Compressed air at up to 0.59 MPa has to pass through a 4 mm deck at three places on each platform, 180 pieces a year.

Datum: the deck's top face. The hole is 8.2 mm round with two flats 7.15 apart, and has a recess 10.4 wide and 1.5 deep at the top. Nothing may stand above the deck except the fitting itself.

A fitting screws in from above and another from below. Both have M5 studs 3.5 long and seal with a gasket 6.6 mm across. The upper one is fitted, and later changed, when the case is closed: the mechanic then has one spanner and no way to hold anything underneath.

The awkward moment is tightening the upper fitting with the case closed, so the part has to hold itself against turning. I mill two flats, 7 mm apart, on an 8 mm body; they key in the deck's double-D hole with 0.15 mm of play. With an M5 thread inside, 1 mm of wall is left at the flats.

It is an aluminium bush, turned from bar, with one M5 thread running right through. The length is 10 mm: two 3.5 mm studs take 7 and stay 3 mm apart.

The flange, 9.8 x 1.5, fills the deck's recess and ends flush. Its top gives the 6.6 mm gasket a full seat. Below the deck the body carries an M8 x 0.75 thread for a thin nut, which pulls the flange down. The lower end has a 0.5 mm lead for that nut.

The part in build123d (millimetres):

```python
"""Deck port. A flush bulkhead bush with an M5 port at each end; its flats key it in the deck."""

from build123d import *

PORT = 5
BUSH_FLANGE = 9.8
BUSH_FLANGE_T = 1.5
BUSH_D = 8
BUSH_L = 10
BUSH_FLATS = 7
UP = (Align.CENTER, Align.CENTER, Align.MIN)


def outline(corners, plane=Plane.XY):
    """A face from corners (u, v) or (u, v, radius)."""
    with BuildSketch(plane) as shape:
        with BuildLine():
            Polyline(*[c[:2] for c in corners], close=True)
        make_face()
        for u, v, radius in (c for c in corners if len(c) > 2):
            fillet(shape.vertices().sort_by_distance((u, v, 0))[0], radius)
    return shape.sketch


def spanner_flats(across, d, z, height):
    with Locations(*[(s * (across + d) / 2, 0, z) for s in (-1, 1)]):
        Box(d, d, height, align=UP, mode=Mode.SUBTRACT)


def turned(corners):
    revolve(outline(corners, Plane.XZ), Axis.Z)


with BuildPart() as bush:
    turned([(PORT / 2, 0), (BUSH_FLANGE / 2, 0), (BUSH_FLANGE / 2, -BUSH_FLANGE_T), (BUSH_D / 2, -BUSH_FLANGE_T),
            (BUSH_D / 2, 0.5 - BUSH_L), (BUSH_D / 2 - 0.5, -BUSH_L), (PORT / 2, -BUSH_L)])
    spanner_flats(BUSH_FLATS, BUSH_D, -BUSH_L, BUSH_L - BUSH_FLANGE_T)

result = bush.part
```
